The mouth of a telescopic boom needs stiffening where the inner tube bears on it. The outer tube is 100 × 100 × 4.5 mm. Just inside its mouth lies a 60 × 60 mm slide pad on each of the four walls, held by two screws from outside, 16 mm behind the mouth and 20 mm either side of the wall's middle; their heads are 10.5 mm across and must stay reachable for changing pads. At full reach the lower pad presses on its wall with about 10 kN. A lifting eye stands on top 84 mm behind the mouth, and moving plates pass 29 mm under the tube. The boom works outdoors; 120 are built a year.

Ten kilonewtons on a 60 mm pad is 2.8 MPa, pressing outwards on the flat of a thin wall right at its free edge. A second tube around the mouth ties the four walls together there, without a thicker tube over the boom's whole length.

I saw it from 110 × 110 × 4.5 mm S355 section. Its inside is nominally 101 mm, 1 mm more than the boom, but that alone does not make it slip on: with 0.8 % on the sides and 10 % on the wall, the inside can come as small as 99.2 mm and the boom as large as 100.8 mm, and the section's seam leaves a bead inside. So the bead is ground flush and each collar tried on its boom; one that is tight is cut lengthwise through two diagonally opposite corners, and the two angles are laid round the boom and welded together in place. The collar rests on the boom's top wall, which leaves the gap under the lower one, where the pad presses. It is therefore welded all round at both ends: the weld along the mouth carries the pad's load across the gap. A length of 48 mm covers the screws and most of the pad, well short of the lifting eye. Eight 12 mm holes, two in each wall, let the screw heads sit on the boom itself, so a pad can be changed with the collar in place. They leave 0.75 mm round a head, and those in the side walls sit half the gap too low; a collar with more than 1.5 mm of gap is therefore raised until the heads pass, before it is welded.

CAD program (build123d, mm):

```python
"""Boom collar."""

import functools
import math
from build123d import *

COLLAR, COLLAR_WALL, COLLAR_L = 110, 4.5, 48
PAD_PEGS = (-20, 20)
PAD_PEG_IN = 16
X, Y, Z = Vector(1, 0, 0), Vector(0, 1, 0), Vector(0, 0, 1)
UP = (Align.CENTER, Align.CENTER, Align.MIN)
piece = functools.cache


def contour(corners):
    """A closed wire through corners (u, v) or (u, v, radius)."""
    spots, edges, ends = [Vector(c[0], c[1]) for c in corners], [], []
    for k, corner in enumerate(corners):
        here = spots[k]
        back, on = (spots[k - 1] - here).normalized(), (spots[(k + 1) % len(spots)] - here).normalized()
        radius, half = corner[2] if len(corner) > 2 else 0, math.radians(back.get_angle(on)) / 2
        run = radius / math.tan(half)
        ends.append((here + back * run, here + (back + on).normalized() * (radius / math.sin(half) - radius) if radius else None, here + on * run))
    for (start, middle, end), (following, _, _) in zip(ends, ends[1:] + ends[:1]):
        if middle is not None:
            edges.append(Edge.make_three_point_arc(start, middle, end))
        if (following - end).length > 1e-6:
            edges.append(Edge.make_line(end, following))
    return Wire(edges)


def circle(d, u=0, v=0):
    return Wire.make_circle(d / 2, Plane((u, v, 0)))


def oblong(u0, u1, v0, v1, radius=0):
    return [(u0, v0, radius), (u1, v0, radius), (u1, v1, radius), (u0, v1, radius)]


def sketch(plane, outline, holes=()):
    """A face on a plane. The outline is a diameter or a list of corners; a hole is (d, u, v) or a list of corners."""
    outer = contour(outline) if isinstance(outline, list) else circle(outline)
    inner = [contour(h) if isinstance(h, list) else circle(*h) for h in holes]
    face = Face(outer, inner)
    return plane * (face if face.normal_at().Z > 0 else -face)


def hollow_section(plane, width, height, wall):
    """A cold-formed hollow section; its outer corners are 1.5 walls."""
    return sketch(plane, oblong(-width / 2, width / 2, -height / 2, height / 2, 1.5 * wall), [oblong(wall - width / 2, width / 2 - wall, wall - height / 2, height / 2 - wall, wall / 2)])


def place(at, z=Z, x=None):
    """A place whose z axis points along z."""
    z = Vector(z)
    return Location(Plane(at, x_dir=x if x is not None else (Y if abs(z.X) > 0.9 else X - z * z.X), z_dir=z))


def drill(d, at, along, depth, point=False):
    """A hole in the part being built; a blind one ends in the drill's point."""
    with Locations(place(at, along)):
        Cylinder(d / 2, depth, align=UP, mode=Mode.SUBTRACT)
        if point:
            with Locations((0, 0, depth)):
                Cone(d / 2, 0, 0.3 * d, align=UP, mode=Mode.SUBTRACT)


def tube(width, height, wall, length, plane):
    """A length of hollow section on the part being built."""
    extrude(hollow_section(plane, width, height, wall), amount=length)


FACES = [Rot(0, 90 * k, 0) for k in range(4)]  # the four sides of a boom tube


def peg_holes(d, y, size, wall):
    for face in FACES:
        for x in PAD_PEGS:
            at = face * Pos(x, y, size / 2)
            drill(d, at.position, -at.z_axis.direction, wall)


@piece
def make_boom_collar():
    with BuildPart() as collar:
        tube(COLLAR, COLLAR, COLLAR_WALL, COLLAR_L, Plane.XZ)
        peg_holes(12, -PAD_PEG_IN, COLLAR, COLLAR_WALL)
    return collar.part


result = make_boom_collar()
```
